A cup is needed under a vacuum manifold, to catch photoresist and solvent that a wafer chuck sucks in by mistake. Two full doses, 10 ml, must fit below the inlet tube. The cup is under vacuum, up to 85 kPa, and has to seal, yet come off by hand.

The manifold's underside is the datum. It has an M30 × 1.5 hole with 16.5 mm of thread, opened at the mouth to 31 mm across for 4 mm of depth, with a lead-in. The inlet tube, 6 mm outside, ends 12 mm below the datum, 4.2 mm off the hole's axis. An outlet port lies 4.2 mm off on the other side, 20 mm up in the hole.

The cabinet's wall is 21 mm from the axis. The bench is 160 mm below. Acetone and isopropanol get in too. Build rate: 200 a year.

I turn the cup from polypropylene bar, which these solvents don't attack. The bore is 23 mm and the floor lies 63 mm below the manifold, so 51 mm remain under the inlet tube: 415 mm² × 51 = 21 ml, twice what is asked. The 2.5 mm wall sees only 0.085 × 14 / 2.5 = 0.5 MPa from the vacuum.

The neck goes 14 mm into the manifold. Its first 3 mm are plain, 27.8 across, and hold an O-ring of 2 mm cord. It is of FFKM, as acetone swells nitrile and FKM. In the 31 mm mouth that ring has 1.6 mm of room, so it is squeezed by 20% round its edge. The seal then doesn't depend on how hard the cup is tightened. The thread above is larger than the neck, so the ring stays on the cup when it comes off.

A 36 mm flange stops against the manifold and gives the fingers a grip. It clears the wall by 3 mm.

The part in OpenSCAD (millimetres):

```openscad
// Trap jar.

$fn = 96;

RELIEF = 3;
M30_FINE = 30;
JAR_D = 28;
JAR_BORE = 23;
JAR_H = 66;
JAR_FLOOR = 3;
JAR_FLANGE = [36, 6];  // diameter, height
JAR_IN = 14;
JAR_NECK = 27.8;  // plain; an O-ring 27 x 2 stays on it, below the M30 x 1.5 thread

module jar() {
    lead = (M30_FINE - JAR_NECK) / 2;

    rotate_extrude()
        polygon([
            // body and flange
            [0, -JAR_H],
            [JAR_D / 2, -JAR_H],
            [JAR_D / 2, -JAR_FLANGE[1]],
            [JAR_FLANGE[0] / 2, -JAR_FLANGE[1]],
            [JAR_FLANGE[0] / 2, 0],
            // neck and thread, with its chamfer
            [JAR_NECK / 2, 0],
            [JAR_NECK / 2, RELIEF],
            [M30_FINE / 2, RELIEF],
            [M30_FINE / 2, JAR_IN - lead],
            [M30_FINE / 2 - lead, JAR_IN],
            // bore
            [JAR_BORE / 2, JAR_IN],
            [JAR_BORE / 2, JAR_FLOOR - JAR_H],
            [0, JAR_FLOOR - JAR_H]
        ]);
}

jar();
```
